- Holds a below-elbow limb in the shell of a prosthetic forearm. Distances run back from the wrist's face; thumb side up.
- Limb: 80 mm wide, 220 mm round; 78.5 mm across the elbow's bony points, 72 mm behind them; ends at 111 mm. The wearer pushes in past the points, and the socket must then stay on.
- Shell: inside about 85 x 60 mm at 170 mm. A rib across its underside has its rear face at 109 mm and its top 16 mm below the axis, or 22 mm in the battery's path. A like rib across its top comes down to 9 mm above the axis, or 15 mm in the battery's path.
- A battery, 18.5 x 36.5 mm in section, ends at 102 mm and must be kept in, with 1.4 mm for a foam pad.
- Two electrodes, 27 x 18 x 9.5 mm, touch the limb at 139 and 136 mm.
- Two M2.5 screws enter through the shell at 122 mm.
- Loads: 500 N push from the hand; 152 N hung 85 mm ahead of the wrist's face.
- Worn on skin. 200 a year, each for one wearer.

Every limb differs, so a mould would serve one wearer. The socket is printed in PETG, lying on its underside so that the beads run along the parts that bend.

The wall is mostly 2.5 to 3.5 mm and thickens toward the brim, whose edges are rounded to 1.3 mm. A slit under each side frees a wing nearly 60 mm long. Each wing springs out about 3 mm to pass the bony points, at roughly 1% strain, to be tested.

The wings alone wouldn't hold the socket on when the bag hangs from a straight arm. About 35 N spreads each wing, so on their slope of about 15 degrees, with a friction of 0.5 (27 degrees), they let go at 2 x 35 x tan 42 = 63 N, against a pull of 152 N. So a 25 mm shoulder strap takes the pull, 76 N on each wing. It is held by a 4 mm rivet in a 4.2 mm hole, about 10 mm from the wing's free end, with a washer on the strap. The holes are countersunk 9 mm wide from inside, so that 90 degree heads of 8 mm don't stand out against the skin. Behind the countersink about 2.2 mm of wall is left, on which the rivet bears with 76 / (4 x 2.2) = 9 MPa, little for PETG. At the rivets the strap is cut down to 15 mm, to stay clear of the shell.

A band at 164 to 176 mm fits the shell all round. A tongue, 18.5 x 36.5 mm, reaches forward to the battery's pad. The hung load gives 152 x 255 mm = 39 N m about the band, so the tongue, 64 mm ahead, bears about 610 N.

A heel 36 mm wide under the tongue butts on the shell's rib and takes the 500 N push. The two screws, in heat-set inserts, then only keep the socket in, against the bag's pull of 76 N each. Box-shaped windows, with 0.1 mm of play a side, place the electrodes, which are glued in.

CAD program (build123d, mm):

```python
"""Socket."""

import math
from bisect import bisect
from itertools import accumulate
from build123d import *

X = Vector(1, 0, 0)
Y = Vector(0, 1, 0)


def polar(radius, angle, centre=(0, 0)):
    return centre[0] + radius * math.cos(math.radians(angle)), centre[1] + radius * math.sin(math.radians(angle))


FOLD_WAY = Vector(0, *polar(1, -110))
FOREARM = [
    (-246, -73.5, 23, -43, 46, 2.8),
    (-215, -71.5, 24.5, -42.5, 46, 2.8),
    (-198, -69.5, 25, -41.5, 38, 2.7),
    (-183, -67.5, 25, -41, 26, (2.4, 2.4, 2.2, 2.4)),
    (-166, -64.5, 25, -41, 24, (2.3, 2.3, 2.2, 2.3)),
    (-134, -56, 25, -38.5, 25.5, 2.15),
    (-100, -47, 25, -34.5, 26, 2.05),
    (-65, -37, 25, -30, 26, 2),
    (-28, -27, 25, -26.5, 25.5, 2),
    (0, -25, 25, -25, 25, 2),
]
LIMB = [
    (-246, -60.5, 13, -36, 39, (2.5, 2.5, 2.8, 2.8)),
    (-232, -60, 12, -35, 39, (2.5, 2.5, 2.8, 2.8)),
    (-215, -63, 15.5, -35, 38, (2.5, 2.5, 2.7, 2.7)),
    (-198, -62, 17.5, -35, 27, 2.5),
    (-183, -61, 18.5, -35, 18.5, (2.4, 2.4, 2.2, 2.4)),
    (-166, -58.5, 19, -35, 18, (2.3, 2.3, 2.2, 2.3)),
    (-148, -48, 12.5, -32.5, 16.5, 2.2),
    (-128, -38.5, 8, -27, 12, 2.1),
]
CUP = [  # the socket's outside, thicker toward its brim
    (-246, -65, 17.5, -41, 44, 2.8),
    (-232, -64.5, 16.5, -40, 44, 2.8),
    (-215, -66.3, 18.8, -39.3, 43, 2.8),
    (-198, -65.5, 21, -38, 33.5, 2.6),
    (-183, -64.3, 21.8, -37.8, 22, (2.4, 2.4, 2.2, 2.4)),
    (-166, -61, 21.5, -37.5, 20.5, (2.3, 2.3, 2.2, 2.3)),
    (-148, -51, 15, -35, 19, 2.2),
    (-128, -41.5, 10.5, -29.5, 14.5, 2.1),
]
LIMB_END, CUP_END, BRIM_R, SHELL_WALL = 17, 19.5, 1.3, 2.4
SHELL_TRIM = [(20, 40), (-162, 40), (-200, 12, 30), (-237, 1.5, 8), (-224, -27, 30), (-198, -45), (20, -45)]  # seen from the side
WING_SLIT = [(-238, -15, 8), (-180, -5.5, 6), (-180, -20, 6), (-238, -19, 4)]
SOCKET_TRIM = [(-90, 38), (-158, 38), (-202, 22, 30), (-240, 24, 14), *WING_SLIT, (-208, -48), (-90, -48)]
TRIM_Y, SHELL_SLANT, SOCKET_SLANT = -66, (0.2, 1, -0.05), (0, 1, -0.08)  # both end lower on the inner side of the arm
SOCKET_BAND, SOCKET_SEAT = (-176, -164), ((-202, -164), (-46, 2))  # where it fits the shell: x all round, x and y underneath
INSERT_HOLE, INSERT_DEPTH, SOCKET_SCREWS = 3.45, 2.8, [((-122, 16.4, 14), 45), ((-122, -14, -36.5), 270)]
FOREARM_SKEW = 4  # of its middle part, about z
BATTERY, BATTERY_AT, BATTERY_RIBS = (70, 18.5, 36.5), (-67, -6, -3.5), [(-42, -37), (-25, -21), (33, 37)]
PAD_SQUEEZED = 1.4
HEEL_L, HEEL_W, HEEL_TOP = 13, 36, -12  # under the socket's tongue, down to the shell
ELECTRODE, ELECTRODES = (27, 9.5, 18), [((-139, 13.3, -7.5), -13), ((-136, -45, -7.5), 205)]
# The shoulder strap's rivets: hole and countersink, then where each meets its wing's inner face, and the way from there to the limb
STRAP_HOLE, STRAP_RIVETS = (4.2, 9), [((-229, -59.5, 13), (0.15, 1, -0.16)), ((-229, 12.1, 6.6), (0.14, -1, -0.04))]


def outline(*corners, mode=Mode.ADD):
    """A polygon whose corners (x, y, radius) are rounded."""
    points = [Vector(c[0], c[1]) for c in corners]
    ends, edges = [], []
    for k, (p, c) in enumerate(zip(points, corners)):
        radius = c[2] if len(c) > 2 else 0
        a, b = (points[k - 1] - p).normalized(), (points[(k + 1) % len(points)] - p).normalized()
        half = math.acos(a.dot(b)) / 2
        ends.append((p + a * radius / math.tan(half), p + b * radius / math.tan(half)))
        if radius:
            edges.append(Edge.make_three_point_arc(ends[-1][0], p + (a + b).normalized() * (radius / math.sin(half) - radius), ends[-1][1]))
    edges += [Edge.make_line(ends[k - 1][1], e[0]) for k, e in enumerate(ends) if (ends[k - 1][1] - e[0]).length > 1e-6]
    add(Face(Wire.combine(edges)[0]), mode=mode)


def block(xs, ys, zs, mode=Mode.ADD):
    """A box between three pairs of coordinates."""
    with Locations(tuple(sum(v) / 2 for v in (xs, ys, zs))):
        Box(*(abs(v[1] - v[0]) for v in (xs, ys, zs)), mode=mode)


def rod(at, way, d, length, mode=Mode.ADD):
    add(Solid.make_cylinder(d / 2, length, Plane(at, z_dir=way)), mode=mode)


def section(x, y0, y1, z0, z1, lean_z, lean_y, *fullness, fold=0):
    points = []
    for k, n in enumerate(fullness):
        bulge = lambda v: math.copysign(abs(v) ** (2 / n), v) if abs(v) > 1e-9 else 0
        fine = [((y1 - y0) / 2 * bulge(c), (z1 - z0) / 2 * bulge(s)) for c, s in (polar(1, 90 * k + i) for i in range(91))]
        run = [0, *accumulate(map(math.dist, fine, fine[1:]))]
        for s in (run[-1] * (j + 0.5) / 6 for j in range(6)):
            i = bisect(run, s) - 1
            points.append(Vector(0, *(u + (v - u) * (s - run[i]) / (run[i + 1] - run[i]) for u, v in zip(fine[i], fine[i + 1]))))
    points = [p + p.normalized() * fold * (1 + math.tanh(2.8 * p.normalized().dot(FOLD_WAY))) / 2 for p in points]
    curve = Edge.make_spline(points, periodic=True, parameters=list(range(len(points) + 1)))
    return Pos(x, (y0 + y1) / 2, (z0 + z1) / 2) * Rot(0, lean_y, lean_z) * Wire([curve])


def dome(row, depth, full=2.4):
    """The rows that close a body beyond this one; full above 2 keeps it wide along z."""
    x, y0, y1, z0, z1, n = row
    y, z, rows = (y0 + y1) / 2, (z0 + z1) / 2, []
    for t in (0.25, 0.5, 0.7, 0.85, 0.95, 0.99):
        fy, fz = math.sqrt(1 - t * t), (1 - t**full) ** (1 / full)
        rows.append((x + depth * t, y + (y0 - y) * fy, y + (y1 - y) * fy, z + (z0 - z) * fz, z + (z1 - z) * fz, n))
    return rows if depth > 0 else rows[::-1]


def even(rows, count):
    """Rows at even steps, on curves that pass through the given ones and never overshoot them."""
    steps = [math.hypot(b[0] - a[0], max(abs(v - u) for u, v in zip(a[1:5], b[1:5]))) for a, b in zip(rows, rows[1:])]
    rates = [[(v - u) / h for u, v in zip(a, b)] for a, b, h in zip(rows, rows[1:], steps)]
    slopes = [rates[0], *([2 * p * q / (p + q) if p * q > 0 else 0 for p, q in zip(a, b)] for a, b in zip(rates, rates[1:])), rates[-1]]
    for i in range(count):
        s, k = i * sum(steps) / (count - 1), 0
        while k < len(steps) - 1 and s > steps[k]:
            s, k = s - steps[k], k + 1
        t, h = s / steps[k], steps[k]
        yield [(1 + 2 * t) * (1 - t) ** 2 * a + t * (1 - t) ** 2 * h * p + t * t * (3 - 2 * t) * b + t * t * (t - 1) * h * q
               for a, b, p, q in zip(rows[k], rows[k + 1], slopes[k], slopes[k + 1])]


def body(rows, wall=0.0, count=20):
    """A smooth solid along x through the rows; with wall, the room inside it."""
    full = []
    for k, r in enumerate(rows):
        a, b = rows[max(k - 1, 0)], rows[min(k + 1, len(rows) - 1)]
        sides = [r[i] + wall * math.hypot(1, (b[i] - a[i]) / (b[0] - a[0])) * (1 if i % 2 else -1) for i in range(1, 5)]
        full.append((r[0], *sides, *(*r[6:], 0, 0)[:2], *(r[5] if isinstance(r[5], tuple) else (r[5],) * 4)))
    return Solid.make_loft([section(*r) for r in even(full, count)])


def facing(at, way, x=None):
    return Location(Plane(at, x_dir=x, z_dir=way))


BATTERY_PLACE = Pos(*BATTERY_AT) * Rot(0, 0, FOREARM_SKEW)
TONGUE_END = BATTERY_PLACE * facing((-BATTERY[0] / 2 - PAD_SQUEEZED, 0, 0), X, Y)
SOCKET_SCREW_PLACES = [facing(at, (0, *polar(1, a))) for at, a in SOCKET_SCREWS]
ELECTRODE_PLACES = [Pos(*at) * Rot(0, 0, a) for at, a in ELECTRODES]
STRAP_PLACES = [facing(at, way) for at, way in STRAP_RIVETS]


def trim(corners, way):
    """Keeps what lies inside a side view."""
    with BuildSketch(Plane.XZ.offset(-TRIM_Y), mode=Mode.PRIVATE) as side:
        outline(*corners)
    add(extrude(side.sketch, amount=110, dir=way, both=True, mode=Mode.PRIVATE), mode=Mode.INTERSECT)


with BuildPart() as socket:
    block(SOCKET_BAND, (-100, 50), (-60, 60))
    block(*SOCKET_SEAT, (-60, 0))
    with Locations(BATTERY_PLACE):  # a heel butts on the shell's rear rib, so that a push on the hand loads neither the screws nor the battery
        block((BATTERY_RIBS[0][0] - HEEL_L, BATTERY_RIBS[0][0]), (-HEEL_W / 2, HEEL_W / 2), (-60, HEEL_TOP))
    for place in SOCKET_SCREW_PLACES:
        rod(place.position, -Plane(place).z_dir, 9, 20)
    add(body(FOREARM, SHELL_WALL + 0.2, 30), mode=Mode.INTERSECT)
    trim(SHELL_TRIM, SHELL_SLANT)
    with BuildSketch(Plane(TONGUE_END)):
        RectangleRounded(*BATTERY[1:], 3)
    extrude(amount=-26)
    add(body(CUP + dome(CUP[-1], CUP_END), count=30))
    add(body(LIMB + dome(LIMB[-1], LIMB_END), count=30), mode=Mode.SUBTRACT)
    blank = socket.faces()
    trim(SOCKET_TRIM, SOCKET_SLANT)
    # the brim is rounded all along, inside and out
    brim = [f for f in socket.faces() if f.geom_type != GeomType.BSPLINE and f not in blank]
    fillet([e for f in brim for e in f.edges() if sum(e in other.edges() for other in brim) == 1], BRIM_R)
    with Locations(*ELECTRODE_PLACES):
        Box(ELECTRODE[0] + 0.2, ELECTRODE[1] + 8, ELECTRODE[2] + 0.2, mode=Mode.SUBTRACT)
    for place in SOCKET_SCREW_PLACES:
        rod(place.position, -Plane(place).z_dir, INSERT_HOLE, INSERT_DEPTH + 5, Mode.SUBTRACT)
    with Locations(*STRAP_PLACES):  # countersunk from inside, to keep the rivets' heads off the skin
        CounterSinkHole(STRAP_HOLE[0] / 2, STRAP_HOLE[1] / 2, 10, counter_sink_angle=90)

result = socket.part
```
